The top contact of an outdoor fuse cutout needs a roof, and the head of the fuse tube needs a guard against knocks from above.

Dimensions are from the insulator's axis and the height of the upper clamp. Two contact jaws stand upright on the centreline and reach 23 mm high. The nose that they grip lies 110 to 121 mm out. The jaws' flanges end in a flat face 49.6 mm out, held by M6 bolts 17 mm to each side; your part goes under the same bolts and should clamp the flanges. At their root the jaws and their bends take up 22 mm of width. The clamp's washers leave 56 mm between them.

The tube's head, 30 mm in diameter, stands about 165 mm out, with its top 27 mm up, and must leave forward and down. It can wander 9 mm sideways. There is no load beyond a knock from a hookstick. Quantity: 20,000 a year.

One strip of 3.04 mm mild steel can be foot, roof and guard, so I stamp it in a progressive die and hot-dip galvanise it.

The foot is 50 mm wide, which leaves 3 mm to each washer. A 21 mm slot, open at the bottom, lets it drop over the jaws and leaves a pad on each side. Each pad overlaps the start of a bend by 0.5 mm, where the bend has risen only 0.03 mm, and the bolts press that down. The pads take the M6 bolts and press the jaws' flanges against the terminal.

The roof starts 25 mm above clamp height, 2 mm over the jaws, and rises slightly toward the front. It covers the nose's grip and ends at the root of a fork, 126 mm out.

There the plate widens to 88 mm. The fork is 64 mm wide inside and open in front. The head's top comes level with the roof here, and with 9 mm of wander it still has 8 mm free on each side. The two 12 mm tines turn up into horns that end about 54 mm above clamp height and keep a hookstick off the head.

CAD program (CadQuery, mm):

```python
"""Hood."""

import math

import cadquery as cq

PLATE, PLATE_R = 3.04, 3.5
LEAF, LEAF_R = 0.76, 4.6
M6_HOLE = 6.6
SADDLE_X = 45
STRAP_X = SADDLE_X + PLATE
HOOD_W, HOOD_Z, HOOD_RISE, HOOD_FLARE_X = 50, 25, 2.5, (97, 130)
HORN_X, HORN_TOP, HORN_Y, HORN_W, HORN_R, HORN_LEAN = 164, 52, 38, 12, 6, 5
FORK_ROOT_X, BOLT_Y = 126, 17
JAW_ROOT_H = 30
JAW_Y = 5


def polar(length, angle):
    return cq.Vector(length * math.cos(math.radians(angle)), length * math.sin(math.radians(angle)))


def both_sides(points):
    """Half an outline, completed about the sketch's x axis."""
    return [*[(x, -y) for x, y in points], *reversed(points)]


def strip(points, thickness, width, *radii):
    """Bent strip that lies left of the points of its side view; one inside radius for each bend."""
    points = [cq.Vector(p) for p in points]
    ways = [(b - a).normalized() for a, b in zip(points, points[1:])]
    normals = [cq.Vector(-way.y, way.x) for way in ways]
    lefts = [
        p + (m + n) * (thickness / (1 + m.dot(n)))
        for p, m, n in zip(points, [normals[0], *normals], [*normals, normals[-1]])
    ]
    body = (
        cq.Workplane("XZ", origin=(0, width / 2, 0))
        .polyline([*points, *reversed(lefts)])
        .close()
        .extrude(width)
    )
    for i, radius in enumerate(radii):
        turns_left = ways[i].cross(ways[i + 1]).z > 0
        inside, outside = (lefts, points) if turns_left else (points, lefts)
        for corner, r in ((inside[i + 1], radius), (outside[i + 1], radius + thickness)):
            body = body.edges(cq.selectors.NearestToPointSelector((corner.x, 0, corner.y))).fillet(r)
    return body


HOOD_X = STRAP_X + 2 * LEAF

outer, inner = HORN_Y + HORN_W / 2, HORN_Y - HORN_W / 2
horn_root = cq.Vector(HORN_X + PLATE, HOOD_Z + HOOD_RISE)
horn_tip = horn_root + polar(HORN_TOP - HOOD_Z, 90 - HORN_LEAN)

plan = (
    cq.Workplane("XY", origin=(0, 0, -2 * HORN_TOP))
    .polyline(both_sides([(0, HOOD_W / 2), (HOOD_FLARE_X[0], HOOD_W / 2), (HOOD_FLARE_X[1], outer), (horn_tip.x + 1, outer)]))
    .close()
    .extrude(4 * HORN_TOP)
    .edges("|Z")
    .filter(lambda e: HOOD_FLARE_X[0] - 1 < e.Center().x < HOOD_FLARE_X[1] + 1)
    .fillet(20)
)
fork = (
    cq.Workplane("XY")
    .box(HORN_X, 2 * inner, 5 * HORN_TOP, centered=(False, True, True))
    .edges("|Z")
    .fillet(28)
    .translate((FORK_ROOT_X, 0, 0))
)

hood = strip(
    [(HOOD_X + PLATE, -JAW_ROOT_H / 2), (HOOD_X + PLATE, HOOD_Z), horn_root, horn_tip],
    PLATE, 2 * outer, PLATE_R, HORN_R,
)
hood = hood.intersect(plan.cut(fork))
hood = hood.faces(">Z").edges("not |Y").fillet(HORN_W / 2 - 1)

# the foot straddles the jaws and clamps their flanges
straddle = (
    cq.Workplane("YZ", origin=(HOOD_X, 0, 0))
    .rect(2 * (JAW_Y + 2 * LEAF + LEAF_R) - 1, JAW_ROOT_H + 1)
    .extrude(PLATE)
    .edges("|X")
    .fillet(1)
)
bolt_holes = (
    cq.Workplane("YZ", origin=(HOOD_X, 0, 0))
    .pushPoints([(-BOLT_Y, 0), (BOLT_Y, 0)])
    .circle(M6_HOLE / 2)
    .extrude(PLATE)
)

result = hood.cut(straddle).cut(bolt_holes)
```
